Two white LEDs on a flat board must make a toy robot's eyes glow as even rings, seen through slots in a black visor. The visor's inner face is a sphere of 36.1 mm radius about the head's centre, its outer face one of 37.3, and the board lies 25 mm in front of that centre; each eye, 11 mm to the side and 4.5 above the centre, is a ring slot of 13.5 mm outside and 8.3 inside, split into two arcs by a level bar of 2.3. Screw posts of 4.7 mm stand on the middle line at 19.2 above and 11.8 below the centre, children may poke the eyes, and 100,000 sets of eyes are needed a year.

Each LED is a point and each eye a ring, so the light has to be spread before it reaches the slots. A moulded box of opal polycarbonate does this for both eyes in one piece, and is tough enough for a poking finger.

The box is 40 x 18 mm, which covers both rings and passes between the two screw posts. Its rim stands flat on the board, so the board holds it behind the visor. The front follows the visor's inner sphere with 0.04 mm to spare and is about 1.2 mm thick, like the side walls. At the eyes the hollow is nearly 8 mm deep, which gives the light room to spread.

Four arcs rise from the front through the slots and end flush with the visor's outer face. They are 0.08 mm smaller than the slots all round, so they enter freely and leave no visible gap. The side walls have one degree of draft toward the open back.

The part in CadQuery (millimetres):

```python
"""Eye lens."""

import cadquery as cq

WALL, RIB = 1.4, 1.2
DRAFT = 1.0
SKIN_GAP = 0.08
FACE_R = 38.8
VISOR_R = FACE_R - WALL - SKIN_GAP
EYE_X, EYE_Z, EYE_D, EYE_BAND, EYE_SPLIT = 11, 4.5, 13.4, 2.5, 2.4
LENS_SIZE, EYE_BOARD_Y = (40, 18), -25


def facing(y):
    """Workplane at y that looks forward: a positive extrusion runs to the front."""
    return cq.Workplane("XZ", origin=(0, y, 0))


def ball(radius):
    """A sphere whose seam lies behind and below, clear of all trim."""
    return cq.Workplane(cq.Plane((0, 0, 0), xDir=(0, 1, -1), normal=(-1, 1, 1))).sphere(radius)


def eye_arcs(grow=0.0):
    return (
        cq.Sketch()
        .push([(EYE_X, EYE_Z), (-EYE_X, EYE_Z)])
        .circle(EYE_D / 2 + grow)
        .circle(EYE_D / 2 - EYE_BAND - grow, mode="s")
        .rect(EYE_D + 2, EYE_SPLIT - 2 * grow, mode="s")
        .reset()
    )


def rounded_rect(width, height, radius):
    return (
        cq.Sketch()
        .push([(0, EYE_Z)])
        .rect(width, height)
        .reset()
        .vertices()
        .fillet(radius)
        .reset()
    )


def make_eye_lens():
    """Milky light box: its four arcs fill the visor's slots, its rim stands on the eye board."""
    back = VISOR_R - RIB - 0.04
    arcs = (
        facing(EYE_BOARD_Y - 1)
        .placeSketch(eye_arcs(-0.03))
        .extrude(14)
        .intersect(ball(VISOR_R))
    )
    return (
        facing(EYE_BOARD_Y)
        .placeSketch(rounded_rect(*LENS_SIZE, 5))
        .extrude(14, taper=DRAFT)
        .intersect(ball(back))
        .union(arcs)
        .cut(lens_room())
    )


def lens_room():
    return (
        facing(EYE_BOARD_Y)
        .placeSketch(rounded_rect(LENS_SIZE[0] - 2 * RIB, LENS_SIZE[1] - 2 * RIB, 5 - RIB))
        .extrude(14, taper=DRAFT)
        .intersect(ball(VISOR_R - 2 * RIB))
    )


result = make_eye_lens()
```
